- Job: closes the two jaws of a table clamp that carries a lamp on a long neck.
- Datum: the pivot axis, with a 4 mm pin in a 9 mm sleeve. The jaws' side walls are 49 mm apart along it, and nothing may reach more than 10 mm from the axis around the pin.
- The handles' floors lie 17.5 mm to either side of the axis. Shut, they spread at 23.8 degrees; squeezing closes them by 48.4 degrees.
- On each floor a clear lane runs back from the pivot, between 20.5 and 24.4 mm off the middle. The spring may push only there, on opposite sides for the two jaws, and up to 40 mm behind the axis.
- Torque: at least 1.2 N m shut, or the lamp's weight prises the jaws open. Fully open, at most 60 N at the handles' ends, 62 mm from the axis.
- Dry indoor use, opened a few times a day; 50,000 a year.

A torsion spring round the pin fits both the room and the motion. I coil it from 3 mm spring steel wire on a 13 mm mean diameter. It is then 16 mm across outside, and its 10 mm bore shrinks to 9.7 when wound, still clear of the sleeve.

About 12.2 turns, plus the bending of the legs, count as 12.8. The rate is 206,000 x 81 / (64 x 13 x 12.8) = 1,570 N mm/rad. Wound 60 degrees when shut, it gives 1.6 N m; at 108 degrees, fully open, 3.0 N m, or 48 N at the handles' ends. Bending stress in the wire is then 32 x 3,000 / (π x 27) = 1,130 MPa before the curvature factor, which is high but usual for hard-drawn wire. Squeezing winds the coil tighter, the direction a torsion spring should be loaded in.

The 3.65 mm pitch spreads the legs 44.5 mm apart, so each lies in its lane. They are straight, 40 mm long, and press with their tips.

The program draws the spring in its free shape, which is the one the spring maker needs. In the shut clamp its legs stand 52 degrees apart. Coiled to that angle it would give no torque when shut, where 1.2 N m is needed, so its free legs stand 52 + 60 = 112 degrees apart.

CAD program (FreeCAD, mm):

```python
"""Clamp spring in its free shape, legs 112 degrees apart; the shut clamp winds it by 60 degrees."""

from math import asin, atan2, cos, degrees, hypot, radians, sin
import FreeCAD as App
import Part
from FreeCAD import Vector

JAW_WALL = 2.5
RIM_H = 6.5
PIVOT_X, PIVOT_H = 64, 20
JAW_ANGLE = 2 * degrees(atan2(PIVOT_H - RIM_H, PIVOT_X))  # shut: the noses meet
WIRE_D = 3
COIL_R = 6.5
COIL_PITCH = 3.65
COIL_TURNS = 12
LEG_L = 40
PRELOAD = 60  # degrees by which the shut clamp winds it


def polar(r, angle):
    return r * cos(radians(angle)), r * sin(radians(angle))


LEG_DROP = PIVOT_H - JAW_WALL
LEG_ANGLE = degrees(asin(LEG_DROP / hypot(LEG_L, COIL_R + WIRE_D / 2)) - atan2(COIL_R + WIRE_D / 2, LEG_L))
COIL_SWEEP = 360 * COIL_TURNS + 180 - JAW_ANGLE - 2 * LEG_ANGLE - PRELOAD  # free
COIL_L = COIL_PITCH * COIL_SWEEP / 360


def spring_path():
    coil = Part.makeHelix(COIL_PITCH, COIL_L, COIL_R, 0, True).Edges[0]
    start, end = coil.firstVertex().Point, coil.lastVertex().Point
    leg_1 = Part.makeLine(Vector(COIL_R, LEG_L, 0), start)
    leg_2 = Part.makeLine(end, end + Vector(*polar(LEG_L, -90 - COIL_SWEEP), 0))
    return Part.Wire([leg_1, coil, leg_2])


path = spring_path()
profile = Part.Wire(Part.makeCircle(WIRE_D / 2, Vector(COIL_R, LEG_L, 0), Vector(0, -1, 0)))
result = path.makePipeShell([profile], True, False)
Part.show(result)
```
